This ring carries an optic's cell of up to 4.5 kg and rises at most 0.2 mm. It must not touch its housing: a 147 mm round wall inside it, and a pocket 204 mm across flats, octagonal with R3.5 corners, outside. Datum is the centre of its underside, in millimetres.

At (0, ±88), M5 × 0.5 ball-end screws press down on piezo columns with up to 400 N. Beside each, at x ±10, M2.5 × 12 cap screws reach 4 into a frame at z 0. At (±88, 0), a frame top 10 wide and 14 long (along y) rises to z 5 and takes one M2.5 × 6 cap screw, 3 deep. At (±18, ±79.5), 4 mm shoulder bolts with 6 mm heads hold 8 mm disc springs seated at z 5.2. M6 cap screws must pass on 100 × 150. The cell uses M4 on 185 × 80 or M3 on 80 × 190, on a face parallel within 0.01. Dry air; 200 a year.

The clearances set the outline: an octagon 203 mm across flats with a 148 mm bore leaves 0.5 mm all round.

I choose 304 stainless, which is nearly three times as stiff as aluminium and needs no coating that a cell would scratch. The blank is laser-cut from plate, milled from both sides, ground flat and parallel, and passivated.

Thickness is settled at the side frames. The recess for the frame top takes 5 mm from below and the screw's counterbore 3 mm from above, so 11 mm leaves 3 mm under the head. Each recess is 21 × 12 mm, 1 mm clear of the frame on its long sides.

The cell threads are blind, 5.5 mm deep, so no chips or screw ends come out underneath. The set screws have the full 11 mm to run in. Four 12 mm holes pass the M6 heads. The shoulder bolts have 5 mm holes, so they never guide the ring.

The model, in CadQuery:

```python
"""Platform."""

import math

import cadquery as cq

PITCH = {2.5: 0.45, 3: 0.5, 4: 0.7}  # ISO coarse threads
CLEAR = {2.5: 2.9, 4: 4.5, 6: 6.6}  # ISO 273 medium clearance holes
RUN_OUT = 3  # pitches of drilled hole under a blind thread
EDGE = 0.4  # edge break
HEIGHT = 56
STATION = 88  # beam axis to the middle of each flexure frame
DRIVES, GUIDES = [(0, -STATION), (0, STATION)], [(-STATION, 0), (STATION, 0)]
PLATFORM_AF, PLATFORM_T, PLATFORM_BORE, PLATFORM_R = 203, 11, 148, 3
PLATFORM_Z = HEIGHT - PLATFORM_T
GAP = 0.5  # all round the platform, inside and out
CELL_HOLES = {4: (185, 80), 3: (80, 190)}  # ISO M4 and M3 patterns for the optic's cell
CELL_DEPTH = 5.5
RECESS, RECESS_DEPTH = (21, 12, 3.5), 5  # under the platform, for the bridge of each guide frame
MOUNT_CBORE = 12
INNER_MOUNTS = (100, 150)
LEDGE_Z = PLATFORM_Z - GAP
TOP_M, TOP_CBORE, TOP_SINK = 2.5, 5, 3  # screws through the platform
DRIVE_TOPS = (-10, 10)
SET_M, SET_EDGE = 5, 0.2
PRELOADS = (36, 159)
BOLT_CBORE = 8.4
SHOULDER_D = 4
SHOULDER_L = 8
BOLT_HOLE = SHOULDER_D + 2 * GAP
PACK_FITTED = 2.3
PACK_Z = LEDGE_Z + SHOULDER_L - PACK_FITTED
BOLT_SINK = HEIGHT - PACK_Z


def tapped_holes(body, size, depth, pattern):
    """Blind tapped holes, down from the top, at the corners of a rectangular pattern."""
    return (
        body.faces(">Z").workplane(origin=(0, 0, 0))
        .rarray(*pattern, 2, 2).hole(size, depth)
        .faces(">Z").workplane(origin=(0, 0, 0))
        .rarray(*pattern, 2, 2).hole(size - PITCH[size], depth + RUN_OUT * PITCH[size])
    )


def octagon(across_flats):
    """The corners of an octagon with flats square to x and y."""
    a = across_flats / 2
    b = a * math.tan(math.pi / 8)
    return [(a, -b), (a, b), (b, a), (-b, a), (-a, b), (-a, -b), (-b, -a), (b, -a)]


platform = (
    cq.Workplane("XY")
    .polyline(octagon(PLATFORM_AF)).close()
    .extrude(PLATFORM_T)
    .edges("|Z").fillet(PLATFORM_R)
    .faces(">Z").workplane(origin=(0, 0, 0))
    .hole(PLATFORM_BORE)
    .faces(">Z").workplane(origin=(0, 0, 0))
    .rarray(*INNER_MOUNTS, 2, 2).hole(MOUNT_CBORE)
    .faces("<Z").edges().chamfer(EDGE)
)
for size, pattern in CELL_HOLES.items():
    platform = tapped_holes(platform, size, CELL_DEPTH, pattern)
platform = (
    platform.faces(">Z").workplane(origin=(0, 0, 0))
    .rarray(*PRELOADS, 2, 2).cboreHole(BOLT_HOLE, BOLT_CBORE, BOLT_SINK)
    .faces(">Z").edges().chamfer(EDGE)
)

top_screws = [(x, y) for _, y in DRIVES for x in DRIVE_TOPS] + GUIDES
platform = (
    platform.faces(">Z").workplane(origin=(0, 0, 0))
    .pushPoints(top_screws).cboreHole(CLEAR[TOP_M], TOP_CBORE, TOP_SINK)
    .faces(">Z").workplane(origin=(0, 0, 0))
    .pushPoints(DRIVES).cskHole(SET_M, SET_M + 2 * SET_EDGE, 90)
)

length, width, radius = RECESS
recesses = (
    cq.Workplane("XY")
    .pushPoints(GUIDES)
    .rect(width, length)
    .extrude(RECESS_DEPTH)
    .edges("|Z").fillet(radius)
)

result = platform.cut(recesses)
```
